Needed: 600 a year of the piece that shows the tilt of a machine table's swinging head, from 0 to 90°. It sits between the head and a fixed lug and is squeezed there when the tilt is locked.

- The gap from the head's side face to the lug is 9.5 mm. A spacer on the head's other side goes in last and is ground to the gap that is left, so this piece needs no play.
- A 21.97 mm pivot runs through on the tilt axis.
- A 4 mm dowel stands 6 mm out of the head, 17 mm from the axis, on the radius that is uppermost at 90°.
- The fixed index is on top of the lug, 26 mm from the axis, and reads from the lug's side.
- The head's face stops 17 mm from the axis on one side.
- The clamp presses with 20 kN.
- Coolant, chips and oily hands reach it.

The piece is a spacer as well as a scale, so it is a solid steel ring that fills the 9.5 mm gap. Even with the head's face cut short, about 1,390 mm² carries the clamp: 20 kN over that is 14 MPa, which free-cutting steel takes easily. It is turned, engraved and satin chromed against coolant.

The outside is 52 mm, which brings the scale level with the index. The bore is 22 mm. A 4 mm hole 17 mm out takes the dowel, so the ring follows the head; the 90° line lies on the same radius.

There are 46 lines at 2° steps, 0.9 mm apart; single degrees would be only 0.45 mm apart. They start at the lug's side and reach 5.5 mm in at the tens, 3.5 mm between. Without figures 30° is easily taken for 40°, so the tens carry engraved figures from 0 to 90. They are 2.5 mm high, in the 3.5 mm between their lines and the chamfer at the head's side, and stand upright for a reader at the lug's side. A pair is 3 mm wide and the tens are 4.5 mm apart, which leaves 1.5 mm between one number and the next.

CAD program (CadQuery, mm):

```python
"""Tilt dial."""

import cadquery as cq

EDGE = 0.5  # broken edges
BASE_W = 215
LUG_T = 20
LUG_X = BASE_W / 2 - LUG_T
HOUSING_W = 156
PIVOT_D = 22
DOWEL_D = 4
DOWEL_R = 17
TILT_DIAL_D = 52
TILT_DIAL_T = LUG_X - HOUSING_W / 2
TICK_W, TICK_DEEP = 0.17, 0.15
TILT_TICKS = [(n, 5.5 if n % 10 == 0 else 3.5) for n in range(0, 91, 2)]
FIGURE_H, FIGURE_W, FIGURE_PITCH, FIGURE_LINE, FIGURE_DEEP = 2.5, 1.3, 1.7, 0.25, 0.2
FIGURE_Z = (EDGE + TILT_DIAL_T - TILT_TICKS[0][1]) / 2  # midway between the chamfer and the tens' lines
# The engraver's path in each figure, from its middle, in halves of its width and height
FIGURES = {
    "0": [(-1, -1), (1, -1), (1, 1), (-1, 1), (-1, -1)],
    "1": [(-1, 0.5), (0, 1), (0, -1)],
    "2": [(-1, 1), (1, 1), (1, 0), (-1, 0), (-1, -1), (1, -1)],
    "3": [(-1, 1), (1, 1), (0, 0.2), (1, -0.2), (1, -1), (-1, -1)],
    "4": [(0.4, -1), (0.4, 1), (-1, -0.4), (1, -0.4)],
    "5": [(1, 1), (-1, 1), (-1, 0), (1, 0), (1, -1), (-1, -1)],
    "6": [(1, 1), (-1, 1), (-1, -1), (1, -1), (1, 0), (-1, 0)],
    "7": [(-1, 1), (1, 1), (-0.3, -1)],
    "8": [(-1, 0), (1, 0), (1, 1), (-1, 1), (-1, -1), (1, -1), (1, 0)],
    "9": [(-1, -1), (1, -1), (1, 1), (-1, 1), (-1, 0), (1, 0)],
}


def ticks(d, z, way, scale):
    """V grooves on diameter d, from the edge at z."""
    grooves = []
    for angle, length in scale:
        groove = (
            cq.Workplane("XY", origin=(0, 0, z))
            .polyline([(d / 2 - TICK_DEEP, 0), (d / 2 + TICK_DEEP, -TICK_W), (d / 2 + TICK_DEEP, TICK_W)])
            .close()
            .extrude(way * length)
            .rotate((0, 0, 0), (0, 0, 1), angle)
        )
        grooves.append(groove.val())
    return cq.Compound.makeCompound(grooves)


def figures(d, z, angles):
    """Each angle in figures on diameter d, centred on z, with their tops toward the head."""
    plane = cq.Plane((d / 2 - FIGURE_DEEP, 0, z), (0, -1, 0), (1, 0, 0))
    engraved = []
    for angle in angles:
        number = str(angle)
        for n, figure in enumerate(number):
            middle = (n - (len(number) - 1) / 2) * FIGURE_PITCH
            path = [
                cq.Vector(middle + x * (FIGURE_W - FIGURE_LINE) / 2, y * (FIGURE_H - FIGURE_LINE) / 2)
                for x, y in FIGURES[figure]
            ]
            strokes = []
            for start, end in zip(path, path[1:]):
                along = (end - start).normalized() * (FIGURE_LINE / 2)
                across = cq.Vector(-along.y, along.x)
                stroke = (
                    cq.Workplane(plane)
                    .polyline([start - along - across, end + along - across, end + along + across, start - along + across])
                    .close()
                    .extrude(2 * FIGURE_DEEP)
                    .rotate((0, 0, 0), (0, 0, 1), angle)
                )
                strokes.append(stroke.val())
            engraved.append(strokes[0].fuse(*strokes[1:]).clean())
    return cq.Compound.makeCompound(engraved)


dial = (
    cq.Workplane("XY")
    .circle(TILT_DIAL_D / 2)
    .circle(PIVOT_D / 2)
    .extrude(TILT_DIAL_T)
    .edges("%CIRCLE")
    .chamfer(EDGE)
    .faces(">Z")
    .workplane(origin=(0, 0, 0))
    .pushPoints([(0, DOWEL_R)])
    .hole(DOWEL_D)
    .cut(ticks(TILT_DIAL_D, TILT_DIAL_T, -1, TILT_TICKS))
    .cut(figures(TILT_DIAL_D, FIGURE_Z, range(0, 91, 10)), clean=False)  # the 0 lies across the rim's seam
)

result = dial
```
